A bionic hand's thumb stands on a hinged base, and the base's flat back needs a rounded cover.

Use the hinge axis as datum, with x along it from the base's wrist end and y outward. The base's back has its corners at (0, -7.5), (38.7, -7.5), (38.7, 12), (41.2, 15.3), (29.3, 27.6), (15, 14) and (0, 7.5). A slot for the thumb's cords runs through the base from x = 11 to 22, and from the edge at y = -7.5 to y = 4; the cover closes it. The cover may not overhang the outline: the palm's own cover stands only 0.4 mm from the edge at y = -7.5 and 0.3 mm from the edges at x = 0 and x = 38.7, and the base swings 50 degrees.

The base offers one pilot hole for a 2.5 mm screw at (32, 9), about 7 mm deep, and one peg, 3 mm across and 1.2 mm high, at (10, 8). Expect knocks and rubbing on tables. We build ten hands a year, each with one thumb.

With a single screw the cover could turn and touch the palm's cover, so it also fits over the peg. The hole for it is 3.3 mm wide and 1.5 mm deep, so it doesn't bottom. Peg and screw are 22 mm apart, which keeps the small play from showing at the edges.

The plan is exactly the base's outline, with 1.2 mm corners. The back is part of a sphere of 115 mm radius, as this short piece is seen from all sides. It is 5 mm thick at the crown and about 2 to 4.5 mm along the edges. The countersunk head seats 3.8 mm above the base, just under the surface, and a 10 mm screw bites 6.2 mm.

I print it in PLA with the flat face down, which needs no support, and with thin layers for the dome.

The part in CadQuery (millimetres):

```python
"""Thumb cover.

It is drawn in the hand's place: the brief's point (x, y) is (x + 24, -33 - y) here.
The flat face lies on z = -7.5, and the dome points to -z; turn it over to print.
"""

import math
import cadquery as cq

PLAY = 0.3  # between pieces that move on each other
PUSH = 0.15  # a side, in spigots that are pushed together or glued
SCREW_D = 2.5
PALM_T = 15
PALM_CORNER = 1.2
KNUCKLE_HEIGHT = 15
THUMB_X, THUMB_Y, THUMB_HEADING = 65, -60, -44
THUMB_AXIS_Y = -33
THUMB_NOTCH = (23.7, 63)
COVER_RADIUS = 230
SCREW_AT, PEG_AT = (56, -42), (34, -41)
REACH = KNUCKLE_HEIGHT / 2 + 0.2  # from a finger pin to the end of its fork or tongue


def root(across=0.0):
    """A point of the face on which the thumb's first tongue stands."""
    along, turn = -REACH - PLAY, math.radians(THUMB_HEADING)
    return (THUMB_X + along * math.cos(turn) - across * math.sin(turn),
            THUMB_Y + along * math.sin(turn) + across * math.cos(turn))


HINGE_R = PALM_T / 2
OUTLINE = [(THUMB_NOTCH[0] + PLAY, THUMB_AXIS_Y + HINGE_R), (THUMB_NOTCH[1] - PLAY, THUMB_AXIS_Y + HINGE_R), (THUMB_NOTCH[1] - PLAY, -45),
           root(8.5), root(-8.5), (39, -47), (THUMB_NOTCH[0] + PLAY, -40.5)]
COVER_SEAT_Z = -11.3

dome = cq.Workplane("XZ", origin=(46, -39, -PALM_T / 2 - 5 + COVER_RADIUS / 2)).sphere(COVER_RADIUS / 2)

# Where the screw's head bears, facing the way that the head points
seat = cq.Workplane("YX", origin=(*SCREW_AT, COVER_SEAT_Z))
peg = cq.Workplane("XY", origin=(*PEG_AT, -PALM_T / 2))

cover = (
    cq.Workplane("XY", origin=(0, 0, -PALM_T))
    .polyline(OUTLINE)
    .close()
    .extrude(PALM_T / 2)
    .edges("|Z")
    .fillet(PALM_CORNER)
    .intersect(dome)
)

# Room for the head, and a countersunk clearance hole under it
cover = cover.copyWorkplane(seat).circle(SCREW_D + PLAY).cutBlind(5)
cover = cover.copyWorkplane(seat).cskHole(SCREW_D + 0.3, 2 * SCREW_D, 90)

cover = cover.copyWorkplane(peg).hole(2 * (1.5 + PUSH), 1.5)

result = cover
```
